- Function: distributes one phase, 840 A in all, to six 400 A circuits in a low-voltage panel.
- Datum: the leftmost support, x = 0. All connections lie on one level line.
- Supports: insulators behind the bar at x = 0, 430, 860 and 1290 mm, each with an M8 thread.
- Supply: a 50 mm wide conductor on the rear face at x = 145, with an M12 thread.
- Circuits: conductors 30 mm wide on the front face at x = 37.5 and every 225 mm after it, each held by one M10 bolt.
- Every bolt is tightened from the front; there is no access behind.
- The next phase runs parallel, 100 mm below, centre to centre.
- Earthed panel sides stand at x = −28 and 1318. Keep at least 14 mm from them.
- Short circuit: 14 kA, first peak about 28 kA.
- 60 needed yearly.

Copper 50 x 10 mm carries the full 840 A at 1.7 A/mm², or 2.1 A/mm² beside an M10 hole. Aluminium of equal resistance needs about 1.8 times the section. At the same thickness that is 90 mm high, and the 50 mm gap to the next phase would shrink to 10.

The bar stands on edge, so short-circuit forces bend it the stiff way. At 28 kA peak and 100 mm spacing they reach 0.173 x 28²/0.1 = 1.36 kN/m. Over a 430 mm span that gives 31 N m, or 8 MPa.

With no access behind, nuts are ruled out:

- six M10 threads, one diameter deep, are cut in the bar itself for the circuits;
- a 13.5 mm hole lets the supply's M12 bolt through to the thread behind;
- four 9 mm holes take the support bolts.

Sawn to 1316 mm, it ends 15 mm short of each earthed side. The joints are tinned.

The part in CadQuery (millimetres):

```python
"""Busbar L1. The leftmost support, x = 0 in the brief, is at x = -80 here."""

import cadquery as cq

CLEAR = {8: 9, 12: 13.5}  # ISO 273 clearance holes
PANEL_X0, FEEDER_PITCH, FEEDERS = -110, 225, 6
FEEDER_XS = tuple(PANEL_X0 + FEEDER_PITCH * (k + 0.5) for k in range(FEEDERS))
POLE_XS = (-20, 65, 150, 235)
BUS_W = 50
BUS_T = 10
BUS_RAIL_XS = (-80, 350, 780, 1210)
MCCB_POLE = 45


def tap_xs(pole):
    return [x + MCCB_POLE * (pole - 2 if pole else 1) for x in FEEDER_XS]


def busbar(pole):
    """Tapped M10 for each feeder."""
    x0, x1 = BUS_RAIL_XS[0] - 13, BUS_RAIL_XS[-1] + 13
    return (
        cq.Workplane("XZ")
        .moveTo((x0 + x1) / 2, 0)
        .rect(x1 - x0, BUS_W)
        .extrude(-BUS_T)
        .pushPoints([(x, 0) for x in BUS_RAIL_XS])
        .circle(CLEAR[8] / 2)
        .cutBlind(-BUS_T)
        .pushPoints([(x, 0) for x in tap_xs(pole)])
        .circle(10 / 2)
        .cutBlind(-BUS_T)
        .pushPoints([(POLE_XS[pole], 0)])
        .circle(CLEAR[12] / 2)
        .cutBlind(-BUS_T)
    )


result = busbar(1)
```
